- Keeps a drone motor's rotor from lifting out of its bearings.
- Datum: the lower face of the lower bearing, whose inner ring has a 12 mm bore and is about 17 mm outside.
- The shaft ends 0.4 mm above that face and has an M5 thread. The M5 button-head screw has a head 9.5 mm wide and 2.75 mm high.
- Load: 211 N of propeller thrust, on top of the screw's clamping force; turns at up to 3,900 rpm.
- A speed controller lies beneath; this part and the screw head must both stay within 8 mm of the datum.
- Damp air with traces of pesticide.
- 800 a year.

The washer must press on the bearing's inner ring and on nothing else. At 16 mm outside it covers most of that ring but stays off the seal and the outer ring. Because the shaft ends 0.4 mm short, the screw clamps the ring and not the shaft.

A standard M5 washer is only 10 mm across and would drop into the 12 mm bore. This one is 3 mm thick, while the unsupported step from the screw head to the ring is little more than 1 mm. With the head it takes 5.75 mm of the 8 mm available.

The hole is 5.3 mm, close on the screw, which keeps the washer nearly centred at speed. It is turned from 303 stainless bar, which cuts cleanly and needs no coating in damp air. A 0.3 mm chamfer breaks the edge at the bearing.

The part in CadQuery (millimetres):

```python
"""End washer. The datum, the lower face of the lower bearing, is at z = 7; the washer lies below it."""

import cadquery as cq

LOWER_BEARING_Z = 7
END_WASHER_T = 3

result = (
    cq.Workplane("XY", origin=(0, 0, LOWER_BEARING_Z - END_WASHER_T))
    .circle(8)
    .circle(2.65)
    .extrude(END_WASHER_T)
    .faces(">Z")
    .edges(cq.selectors.RadiusNthSelector(-1))
    .chamfer(0.3)
)
```
